A floor robot's drive wheel is geared down in three 4:1 spur stages. This part passes the torque from the first intermediate gear to the output gear.

Heights are from the motor's seat, along the shafts.

- Runs on a fixed steel pin, 2 mm in diameter, between thrust faces at 8.8 and 18.8.
- Driven by a PA6 pinion: module 0.6, 12 teeth, 20 degrees, profile shift +0.3, heights 8 to 13.5, centre distance 18.
- Drives a PA6 gear: module 0.7, 48 teeth, shift -0.3, heights 13.8 to 18.6, centre distance 21.
- The first intermediate gear's large wheel ends at height 8.
- Output torque: 0.09 N m rated, 0.45 stalled, at 77 rpm running.
- Greased and closed in. Two per robot: 200,000 a year.

Both ratios are 4:1, so the part is a 48-tooth wheel of module 0.6 and a 12-tooth pinion of module 0.7 in one piece. Moulding them together needs no joint to carry the torque.

At stall it carries 0.45 / 4 = 0.11 N m. On the pinion's 4.2 mm pitch radius that is 27 N; on the wheel only 8 N. The pinion is therefore 5.6 mm wide and the wheel 4. The pinion's +0.3 shift thickens the roots of its few teeth, and the wheel's -0.3 matches its partner.

Acetal runs against the two PA6 gears, because unlike plastics wear each other less.

The wheel is cored from below to a 2 mm web, which keeps sections even so that the teeth shrink evenly. The hub stays full length. From 9 to 18.6 it leaves 0.2 mm of play at each thrust face, and the 2.15 mm bore turns freely on the pin.

The part in build123d (millimetres):

```python
"""Second gear."""

import math
from build123d import *

SIDES = LEFT, RIGHT = -1, 1
CUT = Mode.SUBTRACT
WALL = 2
DRAFT = 1
LEAD_IN = 0.3
MODULES, PINION_TEETH, GEAR_TEETH, SHIFT, BACKLASH = (0.5, 0.6, 0.7), 12, 48, 0.3, 0.1
SECOND_Z = (9, 13, 18.6)


def tan(angle):
    return math.tan(math.radians(angle))


def polar(r, angle, about=(0, 0)):
    return about[0] + r * math.cos(math.radians(angle)), about[1] + r * math.sin(math.radians(angle))


def drafted(outline, z0, z1, draft=DRAFT):
    """The outline at z0, extruded to z1 and narrowing on the way."""
    with BuildPart() as prism:
        extrude(outline, abs(z1 - z0), taper=draft)
    return (prism.part if z1 > z0 else prism.part.mirror(Plane.XY)).translate((0, 0, z0))


def turned(section, arc=360, facing=0, blends=()):
    """A section of (r, z) points revolved about z; blends: (corner's number, radius)."""
    with BuildPart() as ring:
        with BuildSketch(Plane.XZ) as profile:
            Polygon(*section, align=None)
            for corner, radius in blends:
                fillet(profile.vertices().sort_by_distance((*section[corner], 0))[0], radius)
        revolve(axis=Axis.Z, revolution_arc=arc)
    return ring.part.rotate(Axis.Z, facing - arc / 2)


def bore(d, mouth, end, draft=0):
    """A hole with a lead-in at its mouth."""
    way = math.copysign(1, end - mouth)
    return turned([(0, mouth), (d / 2 + LEAD_IN, mouth), (d / 2, mouth + way * LEAD_IN), (d / 2 - abs(end - mouth) * tan(draft), end), (0, end)])


def gear_outline(module, teeth):
    """Involute teeth of 20 degrees. A pinion has a tooth on +x, a wheel a gap."""
    shift, phase = (SHIFT, 0) if teeth == PINION_TEETH else (-SHIFT, 180 / teeth)
    pitch_r = module * teeth / 2
    base_r, tip_r, root_r = pitch_r * math.cos(math.radians(20)), pitch_r + module * (0.9 + shift), pitch_r - module * (1.25 - shift)

    def flank(r, side, middle):
        pressure = math.acos(min(base_r / r, 1))
        half = (module * (math.pi / 2 + 2 * shift * tan(20)) - BACKLASH / 2) / (2 * pitch_r) + tan(20) - math.radians(20) - math.tan(pressure) + pressure
        return polar(r, middle + side * math.degrees(half))

    edges = []
    for k in range(teeth):
        middle = phase + 360 * k / teeth
        up, down = ([flank(r, side, middle) for r in (root_r, (root_r + tip_r) / 2, tip_r)] for side in SIDES)
        edges += [Edge.make_three_point_arc(*up), Edge.make_line(up[2], down[2]), Edge.make_three_point_arc(*down[::-1]),
                  Edge.make_line(down[0], flank(root_r, -1, middle + 360 / teeth))]
    return Face(Wire(edges))


def gear_disc(module, z0, z1, hub_r):
    """A wheel with its web cored out from below."""
    rim_r, web = module * GEAR_TEETH / 2 - 3 * module - 0.5, z1 - WALL
    with BuildPart() as disc:
        add(drafted(gear_outline(module, GEAR_TEETH), z0, z1, 0))
        add(turned([(hub_r, z0), (rim_r, z0), (rim_r - 0.2, web), (hub_r + 0.2, web)]), mode=CUT)
    return disc.part


stage = 1
levels = SECOND_Z

low, step, high = levels
with BuildPart() as cluster:
    add(gear_disc(MODULES[stage], low, step, 2.8))
    add(drafted(gear_outline(MODULES[stage + 1], PINION_TEETH), step, high, 0))
    add(bore(2.15, low, high), mode=CUT)

result = cluster.part
```
